A small brushless motor in an exoskeleton joint needs its lower end closed and its shaft held there. Take the deck on which the motor stands as level zero. The motor can's rim lies 3 mm above it, with a bore of 60.04 mm, a flange of 76 mm and four M3 threads on a 68 mm circle; two opposite ones take the screws that come up through the deck. Between the screws the can's flange is cut back to its 64 mm body, because the deck's ribs come within 37 mm of the motor's axis there. The lower bearing, 8 × 16 × 5 mm, stands from 1 to 6 mm, and the 8 mm shaft runs on down through the deck. The windings begin at 5.5 mm. Three phase leads and a thermistor lead must get out downward, through the deck's four 12 mm holes, which lie on a 40 mm circle midway between the screws. The belt loads this bearing with about 50 N sideways. The motor must hold together before it is mounted, and it slides on the deck when the belt is tightened. Volume is 200 a year.

What matters here is that the bearing runs true to the can, so both seats are turned in one setting. I use 6061, anodised with the fits masked.

The flange is 3 mm thick and fills the space between deck and can rim. A spigot of 59.98 mm enters the can's 60.04 mm bore by 1.5 mm and centres the cap. The 16 mm bearing seat is 3.5 mm deep, over a 1 mm lip with a 13 mm hole for the shaft. The cap's top then lies at 4.5 mm, 1 mm clear of the windings.

Two of the four screw places are plain holes for the deck's screws. The other two are countersunk from below, so the cap stays on the can by itself and still slides flat on the deck. Four 12 mm holes on a 40 mm circle let the leads out. Between the screws the flange is milled away.

CAD program (CadQuery, mm):

```python
"""Motor end cap. The deck on which it stands lies at z = 21, and z runs up toward the windings."""

import math
import cadquery as cq

DECK_W = 21
MOTOR_CIRCLE = 68
CAN_D = 64
CAN_FLANGE = 76
CAN_W = 24
STATOR_D = 60
LOW_SEAT = 22
CLEAR = {2.5: 2.9, 3: 3.4, 4: 4.5, 5: 5.5, 6: 6.6}


def polar(r, angle, about=(0, 0)):
    return (about[0] + r * math.cos(math.radians(angle)), about[1] + r * math.sin(math.radians(angle)))


CAP_TOP = CAN_W + 1.5
CAP_OUTSIDE = [(STATOR_D / 2 - 0.31, CAP_TOP), (STATOR_D / 2 - 0.01, CAP_TOP - 0.3), (STATOR_D / 2 - 0.01, CAN_W), (CAN_FLANGE / 2, CAN_W), (CAN_FLANGE / 2, DECK_W)]
CAP_SEAT = [(8.3, CAP_TOP), (8, CAP_TOP - 0.3), (8, LOW_SEAT), (6.5, LOW_SEAT)]


def flange_waste():
    """What is milled off the motor's flange, between its four screws."""
    r0, r1 = CAN_D / 2 + 0.1, CAN_D / 2 + 12.5
    middle, end_r = (r0 + r1) / 2, (r1 - r0) / 2
    waste = cq.Workplane("XY", origin=(0, 0, DECK_W))
    for a in range(0, 360, 90):
        a0, a1 = a + 19, a + 71
        waste = (
            waste.moveTo(*polar(r0, a0))
            .threePointArc(polar(r0, a + 45), polar(r0, a1))
            .threePointArc(polar(end_r, a1 + 90, polar(middle, a1)), polar(r1, a1))
            .threePointArc(polar(r1, a + 45), polar(r1, a0))
            .threePointArc(polar(end_r, a0 - 90, polar(middle, a0)), polar(r0, a0))
            .close()
        )
    return waste.extrude(CAN_W - DECK_W)


def make_motor_end_cap():
    cap = (
        cq.Workplane("XZ")
        .polyline([*CAP_OUTSIDE, (6.5, DECK_W), *CAP_SEAT[::-1]])
        .close()
        .revolve(360, (0, 0, 0), (0, 1, 0))
        .cut(flange_waste())
    )
    # Lead holes, motor screws, and countersunk holes for ISO 10642 cap screws
    return (
        cap.faces("<Z")
        .workplane(origin=(0, 0, DECK_W))
        .polarArray(40 / 2, 45, 360, 4)
        .hole(12)
        .pushPoints([(MOTOR_CIRCLE / 2, 0), (-MOTOR_CIRCLE / 2, 0)])
        .hole(CLEAR[3])
        .pushPoints([(0, MOTOR_CIRCLE / 2), (0, -MOTOR_CIRCLE / 2)])
        .cskHole(CLEAR[3], 2 * (1.12 * 3 + 0.05), 90)
    )


result = make_motor_end_cap()
```
